We need the support for the free end of a small ball screw. It is also the end stop. Measure from the screw's axis and from the support's outer face.

- Bearing: 3 × 7 × 3 mm, flush with the outer face. It must settle into line with the screw before it is fixed. A 4 mm shaft collar turns just inboard of it.
- Base: a pocket 11.03 wide, 10.1 long and 3 deep, its floor 10.5 below the axis. Its corners are relieved to take a square foot. Its end shoulder meets the outer face. Two M2.5 screws come up from below, 7.5 from the shoulder and 3 either side of centre, each tightened to 2,000 N.
- Stop: a rubber ring, 13 outside and 9 inside, arrives 5 mm inboard of the outer face and pushes outward with up to 740 N.
- Room: the table passes 8 above the axis. A 4 mm screwdriver passes 9 to each side, at axis height.

Indoor use, 300 a year.

The support is an L milled from stainless 303. Sole, sides and bearing seat are cut in one set-up, so the bearing sits true to the pocket.

The upright is 5 mm thick, which puts the stop face where the rubber ring arrives. With 740 N acting 7.5 mm above the foot, bending is 740 × 7.5 / (11 × 5² / 6) = 121 MPa, well within this steel. Its 11 mm width fits the pocket and leaves the screwdriver its path.

The foot is 10 mm long, enough to take the screws 7.5 mm from the shoulder. The push tips the support with at most 740 × 10.5 = 7.8 N m. The screws hold it down with 4,000 × 6.9 = 27.6 N m about the heel. The foot's 3 mm height gives the M2.5 threads their length. Its lower edges are bevelled 0.6 mm to enter the pocket.

The bearing seat is 7.1 mm, leaving 0.1 mm for retaining compound while the bearing finds its line. A 5.5 mm bore behind it clears the collar and still backs the outer ring.

The part in FreeCAD (millimetres):

```python
"""Far support. About the screw's axis; its outer face lies at x = 0."""

import FreeCAD as App
import Part
from FreeCAD import Vector

MOUTH = 0.2  # countersink at a tapped or reamed hole, a side
LEAD_IN = 0.3
AXIS_Z = 15
FLOOR_Z = 7.5
SUPPORT_T = 5
SUPPORT_W = 11
SUPPORT_TOP = 20.5
SUPPORT_BEVEL = 2
TAIL_BEARING_D = 7
TAIL_BEARING_W = 3
SUPPORT_BORE = 5.5
TAIL_SEAT_D = TAIL_BEARING_D + 0.1  # room for retaining compound, in which the bearing settles in line with the screw
FOOT_L, FOOT_H, FOOT_BEVEL, FOOT_SCREW_X, FOOT_SCREW_Y = 10, 3, 0.6, 7.5, 3
SOLE_Z = FLOOR_Z - FOOT_H


def countersunk(d, deep, mouth, point, way):
    """A hole from that point, going that way, with a countersunk mouth."""
    cone = Part.makeCone(d / 2 + mouth, d / 2, mouth, point, way)
    return cone.fuse(Part.makeCylinder(d / 2, deep - mouth, point + way * mouth, way))


def support_outline():
    y, bottom, top = SUPPORT_W / 2, SOLE_Z - AXIS_Z, SUPPORT_TOP - AXIS_Z
    points = [
        Vector(0, -y, bottom),
        Vector(0, y, bottom),
        Vector(0, y, top - SUPPORT_BEVEL),
        Vector(0, y - SUPPORT_BEVEL, top),
        Vector(0, -y + SUPPORT_BEVEL, top),
        Vector(0, -y, top - SUPPORT_BEVEL),
    ]
    return Part.Face(Part.makePolygon(points + points[:1]))


support = support_outline().extrude(Vector(SUPPORT_T, 0, 0))
foot = Part.makeBox(FOOT_L, SUPPORT_W, FOOT_H, Vector(0, -SUPPORT_W / 2, SOLE_Z - AXIS_Z))
support = support.fuse(foot).removeSplitter()
sole_edges = [e for e in support.Edges if abs(e.CenterOfMass.z - (SOLE_Z - AXIS_Z)) < 0.01]
support = support.makeChamfer(FOOT_BEVEL, sole_edges)

inward = Vector(1, 0, 0)
support = support.cut(countersunk(TAIL_SEAT_D, TAIL_BEARING_W, LEAD_IN, Vector(0, 0, 0), inward))  # for a 683 bearing
support = support.cut(Part.makeCylinder(SUPPORT_BORE / 2, SUPPORT_T, Vector(0, 0, 0), inward))
for s in (-1, 1):
    point = Vector(FOOT_SCREW_X, s * FOOT_SCREW_Y, SOLE_Z - AXIS_Z)
    support = support.cut(countersunk(2.5, FOOT_H, MOUTH, point, Vector(0, 0, 1)))

result = support.removeSplitter()
Part.show(result)
```
